A robot's base joint turns slightly more than a full circle, so its end stop has to travel. Design the piece that a lug on the turning column pushes against either of two buffers.

Heights are from the buffer axes, depths outward from the iron base's rear face. The base has a horizontal groove 14 mm deep, from height −38.3 to +4.3, and 210 mm long with open ends. The base's top edge is at +18. The lug is 24 mm wide, hangs down to +24 and spans depths −16 to +22; the disc above it is at +37. The buffers are 50 mm across, centred at depth 28, with faces 63 mm either side of the middle. A bracket's back wall is at depth 56, from height −38 to −22; above that it is open.

The piece must travel 51 mm each way and take 44 kN from the lug. Greased, dusty surroundings; 400 a year.

The lug pushes well above the groove, so the slide must neither cock nor bend. A 140 mm bar, 42 mm high and 13.4 mm thick, runs in the groove with 0.3 mm of play above and below. The push comes about 46 mm above the bar's mid-line, a third of its length, so a greased bar slides rather than jams.

A 24 mm wide finger stands out from the bar between the buffers; 63 − 12 leaves the 51 mm of travel. It ends 0.7 mm short of the bracket's back wall, which keeps the bar in its groove. Its head spans heights 20 to 35, clears the base by 2 mm, and reaches inward over it to meet the lug.

At 44 kN the finger's bending stress is about 44,000 × 29.5 / (55 × 24² / 6) = 246 MPa, and the offset between lug and buffer adds twist, for an estimated peak of 470 MPa. That calls for heat-treated 42CrMo4, sawn from flat bar, milled from two sides and blackened.

The model, in CadQuery:

```python
"""Stop slide: x runs across, y up from the buffer axes, z outward from the base's rear face."""

import cadquery as cq

FINGER_W, FINGER_T, FINGER_HEAD = 24, 56, (20, 35)  # its head reaches inward over the base
SLIDE_W, SLIDE_T, SLIDE_Y, SLIDE_PLAY = 140, 14, (-38, 4), 0.3  # a greased bar in the base's groove; the lug pushes a third of its length above it
SLIDE_Z = (SLIDE_PLAY - SLIDE_T, FINGER_T - 0.7)

bar = (
    cq.Workplane("YZ")
    .moveTo(SLIDE_Y[0], SLIDE_Z[0])
    .lineTo(SLIDE_Y[1], SLIDE_Z[0])
    .lineTo(SLIDE_Y[1], -SLIDE_PLAY)
    .lineTo(SLIDE_Y[0], -SLIDE_PLAY)
    .close()
    .extrude(SLIDE_W / 2, both=True)
)

finger = (
    cq.Workplane("YZ")
    .polyline([
        (SLIDE_Y[0], SLIDE_Z[0]),
        (SLIDE_Y[1], SLIDE_Z[0]),
        (SLIDE_Y[1], SLIDE_PLAY),
        (FINGER_HEAD[0], SLIDE_PLAY),
        (FINGER_HEAD[0], SLIDE_Z[0]),
        (FINGER_HEAD[1], SLIDE_Z[0]),
        (FINGER_HEAD[1], SLIDE_Z[1]),
        (SLIDE_Y[0], SLIDE_Z[1]),
    ])
    .close()
    .extrude(FINGER_W / 2, both=True)
)

slide = bar.union(finger).clean()

result = slide
```
